Design the single arm that carries a robot's flipper track. Datum: pivot axis, x to the tip, z outward from the arm's inner face.

- Root: a hub with a 58 mm flange at z = 0 and a 30 mm spigot, 6 mm long. On a 46 mm circle: six M4 screws from 30 degrees, three 5 mm dowels from 0. It brings up to 132 N m.
- A snap cap enters the same bore from outside; its barbs, 30.7 mm across, need a groove at z = 5.7 to 7.7.
- Posts, M4, at (104, ±26) and (285, 0).
- Tip: an axle end 19.9 mm wide and 7.5 long, with a 35 mm collar against the inner face, slides from x = 425 to 436, under a 26 × 3 mm washer that must lie flush. An M3 screw at z = 4 draws it toward the tip.
- A cover takes M3 screws in both edges at x = 379 and 410, z = 4.5.

Stay below z = 13 and inside the track, 103 mm round the pivot and 55 round the tip. Expect knocks from the side. 600 a year.

The tip joint sets the thickness. A 3 mm washer over a 7.5 mm axle end needs 10.5 mm, so the arm is 11 mm: the washer sinks flush and 8 mm of arm stays under it to be clamped.

It is milled from 6061-T6 plate and powder coated. Bore, tip slot and all holes must be masked: the spigot has only 0.03 mm of play and the axle end 0.1 mm, which the coat would fill. The seats of hub flange, posts, collar and washer are masked too, since a clamped coat creeps and lets the screws slacken. Four lengths of pocket, 8.5 mm deep, are cut from the inner face, leaving a 2.5 mm skin outside and edge walls of 5.5 mm, which grow to about 10 mm beside the first pocket. Near the root, 132 N m over walls about 87 mm apart is 1.5 kN in each, or 25 MPa. Side knocks matter more, so the two pockets nearest the root keep a 7 mm middle rib.

The outline swells to about 53 mm each side of the axis ahead of the pivot, then tapers to a 24 mm radius at the tip.

Hub, dowel and post holes are blind, so the outer face stays whole there. The cap's bore has a 0.8 mm chamfer to lead its barbs in.

CAD program (build123d, mm):

```python
"""Flipper arm."""

import math
from build123d import *

RIGHT, LEFT = SIDES = (-1, 1)
DOWEL_FIT = 0.02
TOOTH_PITCH = 10
TOOTH_H = 2.5
BELT_LAND = 1
SPROCKET_TEETH = 60
PULLEY_TEETH = SPROCKET_TEETH
SPROCKET_R, PULLEY_R = (n * TOOTH_PITCH / math.tau for n in (SPROCKET_TEETH, PULLEY_TEETH))
ON_TEETH = BELT_LAND + TOOTH_H  # a smooth wheel runs this far inside the cords
TIP_D = 88
TIP_R = TIP_D / 2 + ON_TEETH
BELT_TEETH = 132


def centres(teeth, big, small):
    """The distance between two wheels on which a belt of so many teeth is taut."""
    span = teeth * TOOTH_PITCH / 2
    for _ in range(30):
        lean = math.asin((big - small) / span)
        span = (teeth * TOOTH_PITCH - math.pi * (big + small) - 2 * lean * (big - small)) / (2 * math.cos(lean))
    return span


FLIPPER_L = centres(BELT_TEETH, PULLEY_R, TIP_R)
ARM_Y, ARM_T, ARM_EDGE = 230, 11, 2
ARM_ROOT_R, ARM_HIP, ARM_TIP_X, ARM_TIP_R = 38, (64, 53), 434, 24
ARM_POCKET_DEPTH, ARM_WALL, ARM_RIB, ARM_RIB_END = 8.5, 5.5, 7, 190
ARM_POCKETS = [(42, 94), (114, 190), (196, 275), (295, 368)]
ARM_HUB_PCD = 46
ARM_BORE = 30.03
ARM_DOWEL_D = 5
BARB_GROOVE_D, BARB_GROOVE_W, BARB_GROOVE_Z, ARM_MOUTH = 31, 2, 5.7, 0.8  # in the arm's bore, whose mouth is chamfered for the barbs
PLATE_POSTS = [(104, -26), (104, 26), (285, 0)]
TIP_TRAVEL, TIP_WASHER_D, TIP_WASHER_T, DRAW_Y, DRAW_SEAT = (-8, 3), 26, 3, 234, 452  # tensioner
COVER_SCREWS = (379, 410)
COVER_SCREW_Y = 234.5
LEAD_IN = 0.4
THREAD_PITCH = {3: 0.5, 4: 0.7, 5: 0.8, 6: 1, 8: 1.25}
CLEARANCE = {3: 3.4, 4: 4.5, 5: 5.5, 6: 6.6, 8: 9}
DOWN = (Align.CENTER, Align.CENTER, Align.MAX)


def polar(radius, degrees):
    return radius * math.cos(math.radians(degrees)), radius * math.sin(math.radians(degrees))


def bolt_circle(diameter, count, start=0):
    return [polar(diameter / 2, start + 360 * k / count) for k in range(count)]


def outline(corners):
    """A face through corners (x, y), or (x, y, radius) where they are rounded."""
    face = Face(Wire.make_polygon([corner[:2] for corner in corners]))
    for x, y, *radius in corners:
        if radius:
            face = face.fillet_2d(radius[0], [face.vertices().sort_by_distance((x, y, 0))[0]])
    return face if face.normal_at().Z > 0 else -face


def wrap(*circles):
    """The face inside a band round circles (x, y, radius), given anticlockwise; radius 0 is a sharp corner."""
    ways = []
    for (xa, ya, ra), (xb, yb, rb) in zip(circles, circles[1:] + circles[:1]):
        ways.append(math.degrees(math.atan2(yb - ya, xb - xa) - math.acos((ra - rb) / math.hypot(xb - xa, yb - ya))))
    spot = lambda circle, angle: Vector(circle[:2]) + Vector(polar(circle[2], angle))
    edges = []
    for k, circle in enumerate(circles):
        before, after = ways[k - 1], ways[k - 1] + (ways[k] - ways[k - 1]) % 360
        if circle[2]:
            edges.append(Edge.make_three_point_arc(*(spot(circle, a) for a in (before, (before + after) / 2, after))))
        edges.append(Edge.make_line(spot(circle, after), spot(circles[(k + 1) % len(circles)], after)))
    return Face(Wire(edges))


def kinks(face):
    """The vertices of a face's rim at which two edges meet at an angle."""
    edges = face.outer_wire().edges()
    ways = lambda v: [e.tangent_at(t) for e in edges for t in (0, 1) if (e.position_at(t) - Vector(v)).length < 1e-4]
    return [v for v in face.outer_wire().vertices() if abs(ways(v)[0].dot(ways(v)[1])) < 0.999]


def drill(d, depth):
    Cylinder(d / 2, depth, align=DOWN, mode=Mode.SUBTRACT)


def seat(d, depth):
    """A bore for a bearing, bush or pilot, with its lead-in."""
    drill(d, depth)
    Cone(d / 2, d / 2 + LEAD_IN, LEAD_IN, align=DOWN, mode=Mode.SUBTRACT)


def tap(d, depth):
    """A blind tapped hole, drilled two pitches deeper than its thread."""
    drill(d, depth)
    drill(d - THREAD_PITCH[d], depth + 2 * THREAD_PITCH[d])


def facing(way, *points):
    """Places for holes that are drilled into a face which looks that way."""
    return Locations(*[Plane(origin=point, z_dir=way).location for point in points])


def top(z, points):
    return facing((0, 0, 1), *[(x, y, z) for x, y in points])


def under(z, points):
    return facing((0, 0, -1), *[(x, y, z) for x, y in points])


def rounded_box(x0, x1, y, radius):
    return outline([(x0, -y, radius), (x1, -y, radius), (x1, y, radius), (x0, y, radius)])


ARM_SLOPE = math.degrees(math.atan2(ARM_HIP[1], ARM_TIP_X - ARM_HIP[0]) - math.asin(ARM_TIP_R / math.hypot(ARM_TIP_X - ARM_HIP[0], ARM_HIP[1])))


def arm_edge(x):
    return ARM_HIP[1] - (x - ARM_HIP[0]) * math.tan(math.radians(ARM_SLOPE))


def on_arm_edge(x, s, z, out=0):
    """A place on the arm's upper (s = 1) or lower edge: its z points out of the edge, its x toward the tip."""
    way = Vector(math.sin(math.radians(ARM_SLOPE)), s * math.cos(math.radians(ARM_SLOPE)))
    return Plane(origin=Vector(x, s * arm_edge(x), z) + way * out, x_dir=polar(1, -s * ARM_SLOPE), z_dir=way).location


slot_x, travel = FLIPPER_L + sum(TIP_TRAVEL) / 2, TIP_TRAVEL[1] - TIP_TRAVEL[0]
with BuildPart() as arm:
    with BuildSketch() as plan:
        add(wrap((0, 0, ARM_ROOT_R), (ARM_HIP[0], -ARM_HIP[1], 0), (ARM_TIP_X, 0, ARM_TIP_R), (*ARM_HIP, 0)))
        fillet(kinks(plan.face()), 12)
    extrude(amount=ARM_T)
    fillet(arm.edges().group_by(Axis.Z)[-1], ARM_EDGE)
    for start, end in ARM_POCKETS:
        half = [min(arm_edge(x), ARM_ROOT_R + x / 5) - ARM_WALL for x in (start, end)]
        edges = [[s * wide for wide in half] for s in SIDES]
        for near, far in [([s * ARM_RIB / 2] * 2, edge) for s, edge in zip(SIDES, edges)] if end <= ARM_RIB_END else [edges]:  # a rib for side loads near the root
            extrude(outline([(start, near[0], 8), (end, near[1], 8), (end, far[1], 8), (start, far[0], 8)]), ARM_POCKET_DEPTH, mode=Mode.SUBTRACT)
    with under(0, [(0, 0)]):
        seat(ARM_BORE, ARM_T)
    with under(BARB_GROOVE_Z, [(0, 0)]):
        drill(BARB_GROOVE_D, BARB_GROOVE_W)
    with top(ARM_T, [(0, 0)]):
        Cone(ARM_BORE / 2, ARM_BORE / 2 + ARM_MOUTH, ARM_MOUTH, align=DOWN, mode=Mode.SUBTRACT)
    with under(0, bolt_circle(ARM_HUB_PCD, 6, 30) + PLATE_POSTS):
        tap(4, 7.2)
    with under(0, bolt_circle(ARM_HUB_PCD, 3)):
        drill(ARM_DOWEL_D - DOWEL_FIT, 6.5)
    for wide, deep in ((20, ARM_T), (TIP_WASHER_D + 1, TIP_WASHER_T)):  # the tip axle slides here
        with BuildSketch(Plane.XY.offset(ARM_T)):
            with Locations((slot_x, 0)):
                SlotCenterToCenter(travel, wide)
        extrude(amount=-deep, mode=Mode.SUBTRACT)
    extrude(rounded_box(DRAW_SEAT, DRAW_SEAT + 12, 6, 3.1), DRAW_Y - ARM_Y + 3.2, mode=Mode.SUBTRACT)  # for the head of the screw that draws it
    with facing((1, 0, 0), (DRAW_SEAT, 0, DRAW_Y - ARM_Y)):
        drill(CLEARANCE[3], 8)
    with Locations(*[on_arm_edge(x, s, COVER_SCREW_Y - ARM_Y) for x in COVER_SCREWS for s in SIDES]):
        tap(3, 6)

result = arm.part
```
